The lower outer shell of a robotic mower. It meets obstacles first and keeps feet from the blades. Datum: the ground under the drive axle, on the centreline; F is forward.

- Hood above: joint plane 199 high at F 0, falling 5 degrees forward. Bosses for 4.2 mm screws at x ±104 F 399, ±188 F 356, ±198 F 253, ±195 F 143.
- Top frame: two lugs, screwed from below, at x ±113, F -122, 215 high.
- A polypropylene bumper is welded on at the nose, by six 3.5 mm pegs.
- Dock tongue: 27 × 14, centred 131 high, enters at the nose.
- Drive wheels: 220 across, x 176 to 210. Casters sweep a 74 mm radius about x ±156, F 324.
- The shell moves 10 mm every way when bumped, with 95 N at the stop.
- Mower at most 550 wide; blades reach radius 110 about F 205.
- Sun, frost, kicks; 30,000 a year.

It is hit daily, in frost too, and the bumper must weld to it. Both point to PP, in a 3.5 mm wall. It must be an impact copolymer, as plain PP turns brittle near 0 °C, and stabilised against the sun.

At 500 mm wide it stands about 140 mm outside the blade circle. Its edge runs 51 mm above the ground: low enough to hinder a foot, high enough to pass over turf. From just ahead of the drive axle the edge sweeps up towards the tail, to 174 mm, so the tail doesn't catch when the mower backs over a rise.

A resting shell clears the turning casters by about 14 mm, and a bump uses 10 of those. Arches cover the drive wheels.

Under the hood the wall turns in to a flange on the joint plane. It carries the eight screws and stiffens the open nose. The slot at the nose is much wider than the tongue, because the mower may arrive out of line and the shell may stand off centre.

The lower band leans in by 1 degree at its foot and 5 degrees above, which serves as draft. The mould parts along the lower edge, and one slide forms the bumper's peg holes.

The part in CadQuery (millimetres):

```python
"""Skirt. The nose points to -y and the mower's left is +x; z is the height above the ground. The drive axle lies at y 13, so F = 13 - y."""

import math
import cadquery as cq

WALL = 3.5
SEAM_GAP = 0.4  # room for two mouldings that shrink differently
SKIRT_Z, BAND_Z, SKIRT_LEAN = 51, 78, 0.09
SEAM_Y, SEAM_Z, SEAM_RISE = -86, 190, 0.089
CUTAWAY = [(-480, SKIRT_Z, 0), (-2, SKIRT_Z, 70), (132, 174, 6), (230, 174, 0)]
ARCH = [
    (0, -440, 94), (25, -440, 94), (78, -435, 95), (138, -418, 98), (191, -397, 100), (226, -376, 99), (245, -345, 92),
    (249, -300, 94), (250, -230, 97), (250, -160, 101), (250, -124, 102),
    (250, -111, 114, (232, -120, 121), (208, -130, 128)),
    (250, -98, 150, (222, -104, 155), (196, -110, 159)),
    (250, -76, 190, (212, -82, 198), (172, -88, 205)),
    (250, -38, 219, (198, -43, 232), (140, -48, 243)),
    (249, 15, 231, (188, 15, 244), (105, 10, 251)),
    (246, 65, 222, (172, 70, 247), (85, 55, 254)),
    (241, 104, 200, (160, 114, 242), (72, 85, 254)),
    (236, 130, 175, (152, 134, 230), (66, 100, 254)),
    (228, 143, 160, (136, 144, 226), (58, 107, 254)),
    (190, 162, 160, (110, 152, 226), (48, 111, 254)),
    (120, 179, 160, (75, 157, 226), (33, 114, 254)),
    (45, 186, 160, (30, 160, 226), (14, 115, 254)),
    (0, 186, 160, (0, 160, 226), (0, 115, 254)),
]
BODY = [
    (0, -435, 0, -425, 7, 0, -424, 0, -352, 231, 3.5, 0.16, 0),
    (25, -435, 25, -425, 7, 25, -424, 20, -352, 231, 3.5, 0.16, 0),
    (77, -430, 76, -420, 7, 75, -419, 60, -346, 231, 3.5, 0.16, 0),
    (136, -413, 133, -404, 7, 132, -403, 98, -333, 232, 4, 0.16, 0),
    (188, -392, 184, -386, 7, 183, -385, 126, -317, 233, 5, 0.16, 0),
    (221, -372, 211, -367, 8, 208, -366, 146, -298, 236, 6, 0.16, 0),
    (240, -343, 226, -339, 11, 220, -337, 155, -277, 240, 6, 0.16, 0),
    (244, -305, 230, -303, 14, 222, -302, 155, -258, 243, 6, 0.16, 0.5),
    (244, -270, 230, -270, 15, 222, -270, 151, -241, 244, 6, 0.3, 2.5),
    (243, -240, 229, -240, 15, 221, -240, 147, -222, 246, 6, 0.56, 4),
    (242, -210, 228, -210, 16, 220, -210, 145, -200, 247, 6, 0.76, 5),
    (240, -175, 226, -175, 16, 219, -175, 140, -170, 250, 6, 0.78, 5),
    (237, -130, 223, -130, 17, 217, -130, 134, -125, 253, 6, 0.8, 3),
    (232, -80, 220, -80, 17, 214, -80, 129, -75, 255, 6, 0.82, 1),
    (220, -15, 208, -15, 15, 202, -15, 121, -15, 256, 5, 0.82, 0),
    (195, 50, 182, 48, 12, 177, 47, 112, 45, 254, 4, 0.8, 0),
    (155, 105, 143, 98, 10, 139, 96, 94, 80, 247, 3, 0.7, 0),
    (100, 130, 92, 122, 10, 90, 119, 66, 92, 242, 2, 0.6, 0),
    (35, 136, 31, 128, 10, 30, 125, 24, 96, 240, 2, 0.6, 0),
    (0, 136, 0, 128, 10, 0, 125, 0, 96, 240, 2, 0.6, 0),
]
PANEL_Z = 88
HOOD_LIP = [(0, 0), (0.3, 5), (1.3, 10), (3.6, 14.5)]  # inward, upward from the seam
HOOD_PLAN = [(0, -470), (60, -470), (240, -440), (275, -330), (268, -180), (236, -112), (219, -92), (211, -80), (210, -55), (202, -10),
             (182, 45), (158, 95), (143, 121), (122, 122), (102, 110), (80, 96), (30, 90), (0, 90)]
FRAME = [
    (0, -351, 232, 0, -266, 250, 0, -254, 232), (20, -351, 232, 18, -266, 250, 16, -254, 232),
    (62, -345, 232, 48, -264, 250, 43, -253, 232), (100, -332, 233, 76, -260, 250, 68, -250, 232),
    (128, -315, 234, 95, -254, 251, 84, -246, 233), (148, -295, 237, 105, -243, 253, 92, -238, 234),
    (157, -271, 241, 108, -226, 255, 94, -222, 235), (154, -248, 245, 108, -205, 257, 94, -200, 236),
    (145, -224, 247, 108, -182, 260, 94, -178, 238), (145, -186, 249, 109, -158, 262, 95, -155, 239),
    (137, -165, 252, 107, -138, 262, 93, -138, 239), (135, -140, 254, 97, -112, 263, 83, -115, 240),
    (132, -100, 256, 92, -85, 263, 78, -88, 240), (126, -50, 257, 91, -45, 264, 77, -45, 241),
    (118, 10, 257, 88, 10, 264, 74, 10, 241), (109, 70, 255, 83, 68, 263, 70, 64, 241),
    (103, 108, 250, 82, 106, 263, 69, 100, 241), (94, 135, 243, 78, 124, 262, 65, 117, 241),
    (62, 143, 241, 50, 128, 261, 44, 121, 241), (22, 146, 241, 18, 129, 261, 16, 122, 241), (0, 146, 241, 0, 129, 261, 0, 122, 241),
]
FRAME_Z, LUG_THICK = 212, 3
TAIL_LUGS = [((113, 135), (85, 115))]
FLANGE_END = -105
FLANGE_OPENING = [(70, -384, 150), (150, -360, 60), (187, -328, 40), (183, -60, 0)]
HOOD_SCREWS = [(104, -386), (188, -343), (198, -240), (195, -130)]
SLOT = [(60, 112, 16), (79, 175, 0)]  # charging slot in front view: x, z, radius
BUMPER_THICK = 2.5
BEVEL = [(-392, 107, -79, -1), (-380, 110, -72, 1.5), (-369, 115, -60, 2.2), (-358, 123, -50, 2.2), (-344, 135, -44, 2.2), (-331, 147, -32, 2.2), (-324, 155, -16, 1.5), (-321, 161, -5, -1)]
BEVEL_WIDE, BEVEL_FADE = 12, 32
BUMPER_PEGS = [(95, 148), (95, 114), (165, 135)]
PEG_D = 3.5
BOSS_D = 8.5
PILOT_D = 3.3
CLEAR_D = 4.8
UP = cq.Vector(0, 0, 1)


def slope(degrees):
    return math.tan(math.radians(degrees))


def polar(radius, degrees, about=(0, 0)):
    return about[0] + radius * math.cos(math.radians(degrees)), about[1] + radius * math.sin(math.radians(degrees))


def both(places):
    """The places on the left, and their mirror images on the right."""
    return [(side * x, *rest) for x, *rest in places for side in ((1, -1) if x else (1,))]


def whole(half):
    """A symmetric outline from its +x half, nose to tail."""
    return [*half, *[(-x, *rest) for x, *rest in reversed(half) if x]]


def outline(corners, inset=0.0, z=0.0):
    """A counter-clockwise polygon (x, y, corner radius) at height z, drawn in by inset."""
    edges, ends, n = [], [], len(corners)
    for k, (x, y, *radius) in enumerate(corners):
        here = cq.Vector(x, y, z)
        before = (here - cq.Vector(*corners[k - 1][:2], z)).normalized()
        after = (cq.Vector(*corners[(k + 1) % n][:2], z) - here).normalized()
        left = UP.cross(before) + UP.cross(after)
        here = here + left * (inset / (1 + before.dot(after)))
        turn = math.atan2(before.cross(after).z, before.dot(after))
        if radius and radius[0]:
            r = max(radius[0] - math.copysign(1, turn) * inset, 0.3)
            reach = r * math.tan(abs(turn) / 2)
            middle = here + (after - before).normalized() * (r / math.cos(turn / 2) - r)
            ends.append((here - before * reach, middle, here + after * reach))
        else:
            ends.append((here,))
    for k, corner in enumerate(ends):
        if len(corner) == 3:
            edges.append(cq.Edge.makeThreePointArc(*corner))
        edges.append(cq.Edge.makeLine(corner[-1], ends[(k + 1) % n][0]))
    return cq.Wire.assembleEdges(edges)


def prism(corners, z0, z1, draft=0.0, inset=0.0):
    """The outline at z0, drawn to z1, where it is smaller by the draft."""
    if not draft:
        return cq.Solid.extrudeLinear(outline(corners, inset, z0), [], cq.Vector(0, 0, z1 - z0))
    return cq.Solid.makeLoft([outline(corners, inset, z0), outline(corners, inset + abs(z1 - z0) * slope(draft), z1)], True)


def across(corners, x0, x1):
    """A side view (y, z, corner radius), drawn from x0 to x1."""
    return prism(corners, x0, x1).moved(cq.Location(cq.Plane.named("YZ")))


def peg(x, y, z0, z1, d, draft):
    """Round, d across at z0, and smaller by the draft at z1."""
    return cq.Solid.makeCone(d / 2, d / 2 - (z1 - z0) * slope(draft), z1 - z0, cq.Vector(x, y, z0))


def crossings(shape, start, end):
    """Where the line from start to end enters and leaves the shape."""
    line = cq.Edge.makeLine(cq.Vector(*start), cq.Vector(*end))
    return [vertex.Center() for vertex in line.intersect(shape).Vertices()]


def height(shape, x, y):
    """Where the upright through x, y leaves the solid."""
    return max(point.z for point in crossings(shape, (x, y, 0), (x, y, 400)))


def half_ring(points, side=1):
    """A cubic spline with the points as its poles and evenly spaced knots."""
    p = [cq.Vector(side * q.x, q.y, q.z) for q in points]
    knots = [
        p[0],
        p[1] * (1 / 4) + p[2] * (7 / 12) + p[3] * (1 / 6),
        *[a * (1 / 6) + b * (2 / 3) + c * (1 / 6) for a, b, c in zip(p[2:-4], p[3:-3], p[4:-2])],
        p[-4] * (1 / 6) + p[-3] * (7 / 12) + p[-2] * (1 / 4),
        p[-1],
    ]
    tangents = [(p[1] - p[0]) * 3, (p[-1] - p[-2]) * 3]
    return cq.Edge.makeSpline(knots, tangents=tangents, parameters=[float(k) for k in range(len(knots))], scale=False)


def along(ring, k):
    if k < 2 or k > len(ring) - 3:
        return cq.Vector(1 if k < 2 else -1, 0, 0)
    return ((ring[k + 1] - ring[k]).normalized() + (ring[k] - ring[k - 1]).normalized()).normalized()


def drawn_in(ring, inward, z=None, rise=0.0):
    """The ring moved inward in plan, and raised or laid flat at z."""
    return [cq.Vector(p.x, p.y, p.z + rise if z is None else z) + UP.cross(along(ring, k)).normalized() * inward for k, p in enumerate(ring)]


def shrunk(ring, scale, y, z):
    return [cq.Vector(p.x * scale, y + (p.y - y) * scale, z) for p in ring]


def arched(first, middle, last, steps=4):
    """Rings on the parabolas through three rings."""
    return [[a * ((1 - t) * (1 - 2 * t)) + b * (4 * t * (1 - t)) + c * (t * (2 * t - 1)) for a, b, c in zip(first, middle, last)] for t in (k / steps for k in range(steps + 1))]


def sunk(bands, depth):
    """The bands moved into the material by depth, with mitred creases."""
    def normal(band, i, k):
        return along(band[i], k).cross(band[min(i + 1, len(band) - 1)][k] - band[max(i - 1, 0)][k]).normalized()

    def moved(b, i, k):
        one = other = normal(bands[b], i, k)
        if i == 0 and b > 0:
            other = normal(bands[b - 1], len(bands[b - 1]) - 1, k)
        if i == len(bands[b]) - 1 and b < len(bands) - 1:
            other = normal(bands[b + 1], 0, k)
        return bands[b][i][k] - (one + other) * (depth / (1 + one.dot(other)))

    return [[[moved(b, i, k) for k in range(len(ring))] for i, ring in enumerate(band)] for b, band in enumerate(bands)]


def skin(bands):
    """The solid within the bands; the first and the last ring are flat."""
    faces = []
    for band in bands:
        for side in (1, -1):
            edges = [half_ring(ring, side) for ring in band]
            if len(band) == 2:
                faces.append(cq.Face.makeRuledSurface(*edges))
            else:
                loft = cq.Solid.makeLoft([cq.Wire.assembleEdges([e]) for e in edges])
                faces += [face for face in loft.Faces() if face.geomType() != "PLANE"]
    for ring in (bands[0][0], bands[-1][-1]):
        faces.append(cq.Face.makeFromWires(cq.Wire.assembleEdges([half_ring(ring, 1), half_ring(ring, -1)])))
    return cq.Solid.makeSolid(cq.Shell.makeShell(faces))


def closed(bands, low, high, y, scale=0.3):
    """The solid under the bands: down to a flat foot at low, and closed by a small flat crown at high."""
    foot, top = bands[0][0], bands[-1][-1]
    return skin([[drawn_in(foot, -0.02 * (foot[0].z - low), low), foot], *bands, [top, shrunk(top, scale, y, high)]])


def seam_z(y):
    return SEAM_Z + SEAM_RISE * (y - SEAM_Y)


def over_seam(y0=-500, y1=260):
    return across([(y0, seam_z(y0)), (y1, seam_z(y1)), (y1, 320), (y0, 320)], -320, 320)


def arch_body(depth=0.0):
    """The lower band that runs round the mower, the two wheel arches and the tail."""
    band = [cq.Vector(x, y, BAND_Z) for x, y, *_ in ARCH]
    inward = [q - p for p, q in zip(band, drawn_in(band, 1))]
    crease = [p + way * (SKIRT_LEAN * (row[2] - BAND_Z)) + UP * (row[2] - BAND_Z) for p, way, row in zip(band, inward, ARCH)]
    shoulder = [cq.Vector(*row[3]) if len(row) > 3 else p + way * 13 + UP * 8 for p, way, row in zip(crease, inward, ARCH)]
    root = [cq.Vector(*row[4]) if len(row) > 3 else p + way * 28 + UP * 16 for p, way, row in zip(crease, inward, ARCH)]
    bands = sunk([[drawn_in(band, -0.7, SKIRT_Z - 10), band], [band, crease], arched(crease, shoulder, root, 6)], depth)
    foot, top = drawn_in(bands[0][0], 0, SKIRT_Z - 10 - depth), bands[-1][-1]
    return skin([[foot, bands[0][1]], *bands[1:], [top, shrunk(top, 0.2, 0, 235 - depth)]])


def panel_rings():
    foot = [cq.Vector(row[0], row[1], PANEL_Z) for row in BODY]
    shoulder = [cq.Vector(row[2], row[3], seam_z(row[3]) - row[4]) for row in BODY]
    seam = [cq.Vector(row[5], row[6], seam_z(row[6]) - 1.5) for row in BODY]
    return foot, shoulder, seam


def hood_body(depth=0.0):
    """Side panels, shoulder and the hood's dome with the scoop on each flank."""
    foot, shoulder, seam = panel_rings()
    lip = [drawn_in(seam, inward, rise=rise) for inward, rise in HOOD_LIP]
    crown = [cq.Vector(*row[7:10]) for row in BODY]

    def dome(k, t, scoop=0.0):
        chord = crown[k] - lip[-1][k]
        return lip[-1][k] + chord * t + along(seam, k).cross(chord).normalized() * (BODY[k][10] * 4 * t * (1 - t) - scoop * BODY[k][12])

    def dome_ring(place, scoop=0.0):
        return [dome(k, place(row[11]), scoop) for k, row in enumerate(BODY)]

    flank = [lip[-1], dome_ring(lambda t: (t - 0.1) / 2, 0.5), dome_ring(lambda t: t - 0.1, 1)]
    top = [dome_ring(lambda t, k=k: t + (1.12 - t) * k / 3) for k in range(4)]
    bands = sunk([[foot, shoulder], [shoulder, seam], lip, flank, [flank[-1], top[0]], top], depth)
    return closed(bands, PANEL_Z - 20 - depth, 258 - depth, -100)


def shell_body(depth=0.0):
    return cq.Workplane(obj=arch_body(depth)).union(hood_body(depth))


def frame_hole():
    edge = [cq.Vector(*row[:3]) for row in FRAME]
    return skin([[drawn_in(edge, -0.9, FRAME_Z - 8), drawn_in(edge, -0.2, 275)]])


def hood_zone(gap=0.0):
    plan = [cq.Vector(x, y, 0) for x, y in HOOD_PLAN]
    return cq.Workplane(obj=skin([[drawn_in(plan, 2 - gap, 150), drawn_in(plan, -2 - gap, 290)]])).intersect(cq.Workplane(obj=over_seam()))


def under_skirt():
    return across([(CUTAWAY[0][0], 0), (CUTAWAY[-1][0], 0), *reversed(CUTAWAY)], -320, 320)


def slot(wider, back):
    return prism(whole(SLOT), 445, -back, 1.5, -wider).moved(cq.Location(cq.Plane.named("XZ")))


def bumper_pegs(hood):
    """The holes in the skirt's nose."""
    pegs = []
    for x, z in both(BUMPER_PEGS):
        depth = nose_y(hood, x, z) + WALL + 3 + 460
        pegs.append(cq.Solid.makeCylinder(PEG_D / 2, depth, cq.Vector(x, -460, z), cq.Vector(0, 1, 0)))
    return cq.Compound.makeCompound(pegs)


def nose_y(hood, x, z):
    return min(point.y for point in crossings(hood, (x, -500, z), (x, 0, z)))


def lug_bosses(shell, lugs):
    """Bosses under the skin that the frame's lugs are screwed to."""
    bosses = []
    for x, y in both([screw for screw, _ in lugs]):
        pilot = peg(x, y, FRAME_Z, height(shell, x, y) - 5, PILOT_D, 0.6)
        bosses.append(peg(x, y, FRAME_Z + LUG_THICK, 275, BOSS_D, -0.75).cut(pilot))
    return cq.Compound.makeCompound(bosses)


def skirt_room(shell):
    """All that lies within and under the skirt."""
    under, top = seam_z(FLANGE_END) - WALL, 300
    pads = [peg(x, y, seam_z(y) - WALL - 1, seam_z(y), 11, -2) for x, y in both(HOOD_SCREWS)]
    flange = (
        cq.Workplane(obj=across([(-500, seam_z(-500) - WALL), (FLANGE_END, under), (FLANGE_END + 10, top), (-500, top)], -320, 320))
        .cut(prism(whole(FLANGE_OPENING), 150, top + 5, 3.5, -1))
        .union(cq.Compound.makeCompound(pads))
    )
    return shell_body(WALL).cut(flange).cut(lug_bosses(shell, TAIL_LUGS)).union(under_skirt())


def bumper_bevel(hood):
    """Rises from the bumper's left end, and fades into the side panel."""
    def on_panel(y, z, turn, out, lift):
        y, z = polar(out, turn, (y, z))
        return cq.Vector(max(point.x for point in crossings(hood, (0, y, z), (400, y, z))) + lift, y, z)

    return cq.Solid.makeLoft([
        cq.Wire.makePolygon([on_panel(y, z, turn, out, lift) for out, lift in ((-4, -1.5), (BEVEL_WIDE, high), (BEVEL_FADE, -1.5), (BEVEL_WIDE, -5))], close=True)
        for y, z, turn, high in BEVEL
    ])


def skirt_blank(hood, shell):
    screw_holes = cq.Workplane("XY", origin=(0, 0, 150)).pushPoints(both(HOOD_SCREWS)).circle(CLEAR_D / 2).extrude(50)
    return (
        cq.Workplane(obj=bumper_bevel(hood))
        .mirror("YZ", union=True)
        .union(shell)
        .cut(hood_zone(SEAM_GAP))
        .cut(slot(BUMPER_THICK + 0.3, -400))
        .cut(frame_hole())
        .cut(screw_holes)
    )


hood = hood_body()
shell = shell_body()

result = skirt_blank(hood, shell).cut(skirt_room(shell.val())).cut(bumper_pegs(hood))
```
